Fixed half of a small air slide. Datum: front face, midway between the cylinders; x rearward, y across, z toward the machine. In mm:

- Cylinders: 8 bore, y ±7.5, 0.7 MPa. Seals, 8.4 across on their pistons, enter from the front and work from x 20.8 to 52.4.
- Covers: flange 8.9, x 6.1 to 9.4; spigot 8.45 to x 13.5; SB 9 snap rings in front, their inner faces at x 4.1.
- Caps: same diameters, flange x 60.9 to 62.9, spigot from 57.1; DIN 472 circlips behind.
- −y side: M5 fittings at x 16 and 55, each feeding both cylinders. An optional stroke adjuster, 7 wide, seats at x 5, y −18.5, on two M3 screws at z ±3.25.
- Rear face: accessories on four M3 screws, y −15 and 0, z ±3.25.
- Machine face z 6.75: M4 at x 11.5, 31.5, 51.5; 3 mm dowels at x 11.5 and 31.5, y −15.
- Below: 11 wide rail, top z −6.25, ending x 45.5; M3 screws x 6 and 21; 2 mm pin x 37.5. A table slides at z −7.05.
- +y side: two 4 mm round switches.

1,500 a year.

Two switch grooves with mouths narrower than themselves run the whole length, so I extrude the section in 6063-T6 and machine the holes, ends and local seats. The section is 37 x 13.5 mm and 64.5 mm long.

The bores are reamed to 8.03 mm, and hard anodising closes them to size and gives the seals a hard surface. The bores' thinnest wall under pressure, beside the front M4 thread, is 1.2 mm: 0.7 x 4.27/1.2 = 2.5 MPa of hoop stress.

Each port runs on as a 2.5 mm drilling through the near bore and the web into the far one, so it needs no plug. The front drilling opens into a seat 8.53 mm wide and 18 mm deep. The seals pass it unsqueezed, then meet a 30° ramp.

The M4 threads use the web between the bores, with 1.2 mm between the front one and each bore. The counterbore of the rail screw at x 6 comes closer: 5.5 - 3.1 - 2 = 0.4 mm, over the first 3.3 mm of that thread. The machine's screw there must therefore reach well into the 4.7 mm of thread below. Two ridges 0.5 mm high align the rail with 0.03 mm of play. The rear drilling is moved 0.7 mm back from its port to clear the last M4 hole.

The part in build123d (millimetres):

```python
"""Body."""

import math
from build123d import *

BORE = 8
BORE_REAMED = BORE + 0.03                   # hard anodising closes it to size
PITCH = {2: 0.4, 2.5: 0.45, 3: 0.5, 4: 0.7, 5: 0.8}
CLEAR = {2: 2.2, 2.5: 3, 3: 3.4}            # clearance holes, by thread size
COUNTERBORE = {2.5: (5, 2.7), 3: (6.2, 3.3)}
MOUTH = 0.2                                 # chamfer at the mouth of a hole
LEAD_IN = 0.3                               # chamfer where pieces go into one another
DRILL_POINT, REAM_STOCK = 140, 0.2
DOWEL_D, DOWEL_SLOT, DOWEL_DEPTH = 3, 4, 3  # hole and slot for the user's ISO 2338 pins
PIN_D = 2
PIN_DEPTH, PIN_DRILLED = 3.3, 3.9
BODY_L, BODY_T = 64.5, 13.5
PORT_SIDE, SWITCH_SIDE = -19.5, 17.5
BORE_YS = (-7.5, 7.5)
RELIEF_Y, RELIEF_W, RELIEF_DEPTH = 9.2, 6, 0.4          # two shallow flutes in the base
SEAT_W, SEAT_DEPTH, RIDGE_W = 25, 0.5, 1                # rail seat, and the ridges that align the rail
RAIL_PLAY = 0.03                                        # between the ridges; the far one ends with the rail
SWITCH_Y, SWITCH_D, SWITCH_MOUTH = 15.1, 4.2, 3.2       # grooves for 4 mm round cylinder switches
ROW_ZS = (-3.25, 3.25)                                  # switch grooves and accessory holes
MOUTH_D, FRONT_STEP, REAR_STEP = 9, 9.5, 3.7            # counterbores
GLAND_D = BORE_REAMED + 0.5                             # seat of cover and cap, wider than the fitted piston seal
FRONT_GLAND, REAR_GLAND = 18, 7.8                       # the front one takes in the air passage, so the seal passes it unsqueezed
SEAL_RAMP = 30                                          # lead-in of each seat and bore, degrees
CLIP_GROOVE_D, CLIP_GROOVE_W = 9.4, 0.9                 # DIN 472, bore 9
SNAP_GROOVE_D = 9.3                                     # snap ring SB 9
FRONT_GROOVE, REAR_GROOVE = 3.3, 0.8                    # from each end face to its groove
PORT_XS, PORT_THREAD, PORT_DRILLED = (16, 55), 5, 6.4   # ISO 16030 ports, M5 x 0.8
PASSAGE_D = 2.5
PASSAGE_XS = (PORT_XS[0], PORT_XS[1] + 0.7)             # the rear one keeps clear of the last base hole
BASE_PITCH, BASE_FIRST, BASE_THREAD = 20, 11.5, 8       # M4 mounting holes
BASE_XS = [BASE_FIRST + k * BASE_PITCH for k in range(3)]
SIDE_ROW_Y = -15                                        # dowel holes and the outer rear holes
RAIL_SCREW_XS = (6, 21)
RAIL_PIN_X = 37.5
ADJUSTER_X, ADJUSTER_W, NOTCH_DEPTH = 5, 7, 1           # seat for the optional stroke adjuster
SMALL_THREAD, SMALL_DRILLED = 4, 5                      # M3 accessory holes
ROLL_Y = 6
ROLL_GAP = 1
RAIL_L = 49
RAIL_X = 21
RAIL_W = 2 * ROLL_Y - ROLL_GAP
ON_BASE = (Align.CENTER, Align.CENTER, Align.MIN)
FROM_TOP = (Align.CENTER, Align.CENTER, Align.MAX)


def half_section(outline):
    """Half the section of a round piece from (diameter, z) corners, to revolve about Z."""
    with BuildSketch(Plane.XZ) as section:
        with BuildLine():
            Polyline(*[(d / 2, z) for d, z in outline], close=True)
        make_face()
    return section.sketch


def drilled(steps):
    """A hole from z = 0 downward, from (diameter, depth) corners."""
    with BuildPart() as hole:
        revolve(half_section([(0, 0), *[(d, -depth) for d, depth in steps]]), Axis.Z)
    return hole.part


def point(d):
    return d / 2 / math.tan(math.radians(DRILL_POINT / 2))


def core(size):
    return round(size - PITCH[size], 2)


def blind_hole(d, depth, pilot, pilot_depth, mouth=MOUTH):
    return drilled([(d + 2 * mouth, 0), (d, mouth), (d, depth), (pilot, depth), (pilot, pilot_depth), (0, pilot_depth + point(pilot))])


def tapped(size, depth, pilot_depth):
    return blind_hole(size, depth, core(size), pilot_depth)


def pin_seat():
    return blind_hole(PIN_D, PIN_DEPTH, PIN_D - REAM_STOCK, PIN_DRILLED, LEAD_IN)


def through(d, length, mouth=MOUTH):
    return drilled([(d + 2 * mouth, 0), (d, mouth), (d, length), (0, length)])


def counterbored(size, length):
    d, depth = COUNTERBORE[size]
    return drilled([(d, 0), (d, depth), (CLEAR[size], depth), (CLEAR[size], length), (0, length)])


def facing(normal, *spots):
    """Places on a face that looks along normal."""
    return Locations(*[Plane(origin=spot, z_dir=normal) for spot in spots])


def ramp(wide, narrow, angle):
    """Length of a cone between two diameters."""
    return (wide - narrow) / 2 / math.tan(math.radians(angle))


def bore_mouth(depth, gland, clip, groove_d):
    """Counterbore with its ring groove, then the seat of cover or cap; one ramp leads the O-ring in, another the piston seal."""
    return drilled([(MOUTH_D + 2 * MOUTH, 0), (MOUTH_D, MOUTH), (MOUTH_D, clip), (groove_d, clip),
                    (groove_d, clip + CLIP_GROOVE_W), (MOUTH_D, clip + CLIP_GROOVE_W), (MOUTH_D, depth),
                    (GLAND_D, depth + ramp(MOUTH_D, GLAND_D, SEAL_RAMP)), (GLAND_D, gland),
                    (BORE_REAMED, gland + ramp(GLAND_D, BORE_REAMED, SEAL_RAMP)), (0, gland + 1)])


def body_section():
    """The extruded section across the bores, before the holes."""
    with BuildSketch() as section:
        with Locations(((PORT_SIDE + SWITCH_SIDE) / 2, 0)):
            Rectangle(SWITCH_SIDE - PORT_SIDE, BODY_T)
        with Locations((-RELIEF_Y, BODY_T / 2), (RELIEF_Y, BODY_T / 2)):
            Rectangle(RELIEF_W, 2 * RELIEF_DEPTH, mode=Mode.SUBTRACT)
        with Locations((0, -BODY_T / 2)):
            Rectangle(SEAT_W, 2 * SEAT_DEPTH, mode=Mode.SUBTRACT)
        with Locations((-RAIL_W / 2, -BODY_T / 2)):
            Rectangle(RIDGE_W, SEAT_DEPTH, align=(Align.MAX, Align.MIN))
        with Locations(*[(SWITCH_Y, z) for z in ROW_ZS]):
            Circle(SWITCH_D / 2, mode=Mode.SUBTRACT)
            Rectangle(SWITCH_D, SWITCH_MOUTH, align=(Align.MIN, Align.CENTER), mode=Mode.SUBTRACT)
    return section.sketch


base, seat = BODY_T / 2, SEAT_DEPTH - BODY_T / 2
with BuildPart() as body:
    extrude(Plane.YZ * body_section(), amount=BODY_L, dir=(1, 0, 0))
    with Locations((0, RAIL_W / 2 + RAIL_PLAY, -base)):
        Box(RAIL_X + RAIL_L / 2, RIDGE_W, SEAT_DEPTH, align=Align.MIN)
    # Cylinders
    with facing((1, 0, 0), *[(0, y, 0) for y in BORE_YS]):
        Cylinder(BORE_REAMED / 2, BODY_L, align=ON_BASE, mode=Mode.SUBTRACT)
    with facing((-1, 0, 0), *[(0, y, 0) for y in BORE_YS]):
        add(bore_mouth(FRONT_STEP, FRONT_GLAND, FRONT_GROOVE, SNAP_GROOVE_D), mode=Mode.SUBTRACT)
    with facing((1, 0, 0), *[(BODY_L, y, 0) for y in BORE_YS]):
        add(bore_mouth(REAR_STEP, REAR_GLAND, REAR_GROOVE, CLIP_GROOVE_D), mode=Mode.SUBTRACT)
    # Each port's drilling crosses the near bore and the web, and ends in the far bore
    with facing((0, -1, 0), *[(x, PORT_SIDE, 0) for x in PORT_XS]):
        add(through(5, PORT_THREAD), mode=Mode.SUBTRACT)
        Cylinder(core(5) / 2, PORT_DRILLED, align=FROM_TOP, mode=Mode.SUBTRACT)
    with facing((0, -1, 0), *[(x, PORT_SIDE, 0) for x in PASSAGE_XS]):
        Cylinder(PASSAGE_D / 2, BORE_YS[1] - PORT_SIDE, align=FROM_TOP, mode=Mode.SUBTRACT)
    # Base: mounting holes, dowel hole and slot, rail screws
    with Locations(*[(x, 0, base) for x in BASE_XS]):
        add(tapped(4, BASE_THREAD, BODY_T), mode=Mode.SUBTRACT)
    with BuildSketch(Plane.XY.offset(base)):
        with Locations((BASE_XS[0], SIDE_ROW_Y)):
            Circle(DOWEL_D / 2)
        with Locations((BASE_XS[1], SIDE_ROW_Y)):
            SlotOverall(DOWEL_SLOT, DOWEL_D)
    extrude(amount=-DOWEL_DEPTH, mode=Mode.SUBTRACT)
    with Locations(*[(x, 0, base) for x in RAIL_SCREW_XS]):
        add(counterbored(3, BODY_T), mode=Mode.SUBTRACT)
    with facing((0, 0, -1), (RAIL_PIN_X, 0, seat)):
        add(pin_seat(), mode=Mode.SUBTRACT)
    # Adjuster seat and accessory holes
    with Locations((ADJUSTER_X, PORT_SIDE, 0)):
        Box(ADJUSTER_W, 2 * NOTCH_DEPTH, BODY_T, mode=Mode.SUBTRACT)
    with facing((0, -1, 0), *[(ADJUSTER_X, PORT_SIDE + NOTCH_DEPTH, z) for z in ROW_ZS]):
        add(tapped(3, SMALL_THREAD, SMALL_DRILLED), mode=Mode.SUBTRACT)
    with facing((1, 0, 0), *[(BODY_L, y, z) for y in (SIDE_ROW_Y, 0) for z in ROW_ZS]):
        add(tapped(3, SMALL_THREAD, SMALL_DRILLED), mode=Mode.SUBTRACT)

result = body.part
```
